- The finger screw that locks a camera slider's carriage by pushing a lever aside. 300 a year, used outdoors with bare or gloved hands.
- Datum: the outer face of a steel boss with an M8 thread, 17 mm long. Behind it the hole is 11 mm wide for another 6 mm, which leaves room for a clip; then a 6.1 mm bore leads on.
- The lever is 11.8 mm thick and its near face lies 51.1 mm in. It has a 60 degree countersink, 14 mm across, whose axis is 2.5 mm off the screw's. The screw bears on the countersink's wall.
- Backing off must free the lever by 1.8 mm. The screw must not come out, and a 4 mm E-clip (DIN 6799) is available.
- Torque: 0.3 N m in use, 0.7 N m from a hard grip. No tool should fit it.
- A 16 mm buffer passes 22 mm beside the axis.

The screw must push sideways on a lever far inside, so I end a long stem in a 60 degree cone that matches the countersink. Each turn of 1.25 mm moves the lever 0.72 mm, and two and a half turns free it by 1.8 mm.

Head, thread, stem and cone are one turned piece in 303 stainless, which needs no coating that fingers would wear off. The stem is 6 mm thick behind the M8 thread, so it passes through the boss. A groove 22.1 mm under the head takes the E-clip, which meets the boss after those two and a half turns.

The head is 20 mm across and 6 mm high: 0.3 N m is 15 N from each of two fingers, and the buffer still passes 4 mm away. The rim is knurled. The top has only a shallow dish and a small round eye, so nobody can put a key on it.

The part in FreeCAD (millimetres):

```python
"""Lock knob. The origin lies under its head, 2 mm outside the boss's outer face when tight; the stem points to -z."""

import math

import FreeCAD as App
import Part
from FreeCAD import Vector

UNC38 = 9.525  # 3/8-16 UNC, the tripod and stand thread of ISO 1222
PITCH = {3: 0.5, 4: 0.7, 5: 0.8, 6: 1.0, 8: 1.25, UNC38: 25.4 / 16, 12: 1.0}
DRILL_POINT = 140
CARRIAGE_L = 222
POST_AT = (57, 68)
END_X = CARRIAGE_L / 2
RELIEF_W = 2
KNOB_D, KNOB_H, KNOB_DISH_D, KNOB_DISH, KNOB_EYE_D, KNOB_EYE, KNOB_GAP = 20, 6, 14, 0.8, 4, 2, 2
BOSS_H = 3
BOSS_THREAD_L = 14
KNOB_THREAD_L = 18.5
KNOB_RELIEF_D = 6.2
STEM_D = 6
CONE_ANGLE = 30
CONE_TIP_R = 1
CLIP_GROOVE_D = 4
CLIP_T = 0.7
CLIP_PLAY = 0.05
LOCK_TURNS = 2.5
LEVER_T = 11.8
CUP_D = 14
CUP_OFFSET = 2.5
KNOB_X = END_X + BOSS_H + KNOB_GAP
CONE_SLOPE = math.tan(math.radians(CONE_ANGLE))
STEM_L = KNOB_X - POST_AT[0] - LEVER_T / 2 + (CUP_D / 2 - CUP_OFFSET - STEM_D / 2) / CONE_SLOPE
KNOB_L = STEM_L + (STEM_D / 2 - CONE_TIP_R) / CONE_SLOPE
LOCK_STROKE = LOCK_TURNS * PITCH[8]
CLIP_AT = KNOB_GAP + BOSS_H + BOSS_THREAD_L + LOCK_STROKE


def point_length(d):
    return d / 2 / math.tan(math.radians(DRILL_POINT / 2))


def turned(points):
    """A body of revolution about Z through points (radius, z)."""
    outline = [Vector(r, 0, z) for r, z in points]
    face = Part.Face(Part.makePolygon(outline + outline[:1]))
    return face.revolve(Vector(0, 0, 0), Vector(0, 0, 1), 360)


def drilled_hole(d, z):
    """The bottom of a blind hole that is full width down to z, with the drill's point."""
    return [(0, z - point_length(d)), (d / 2, z)]


def knob_head(d, h, c=0.5):
    return [(d / 2 - c, h), (d / 2, h - c), (d / 2, c), (d / 2 - c, 0)]


def clip_groove(z):
    r, low = CLIP_GROOVE_D / 2, z - CLIP_T - CLIP_PLAY
    return [(r + 1, z), (r, z), (r, low), (r + 1, low)]


stem = STEM_D / 2
dish_z = KNOB_H - KNOB_DISH

# the knurl on the rim is drawn plain
knob = turned([
    *drilled_hole(KNOB_EYE_D, KNOB_H - KNOB_EYE),
    (KNOB_EYE_D / 2, dish_z), (KNOB_DISH_D / 2, dish_z), (KNOB_DISH_D / 2, KNOB_H),
    *knob_head(KNOB_D, KNOB_H),
    (KNOB_RELIEF_D / 2, 0), (KNOB_RELIEF_D / 2, -RELIEF_W), (4, -RELIEF_W), (4, -KNOB_THREAD_L + 4 - stem),
    (stem, -KNOB_THREAD_L),
    *clip_groove(-CLIP_AT),
    (stem, -STEM_L), (CONE_TIP_R, -KNOB_L), (0, -KNOB_L),
])

result = knob
Part.show(result)
```
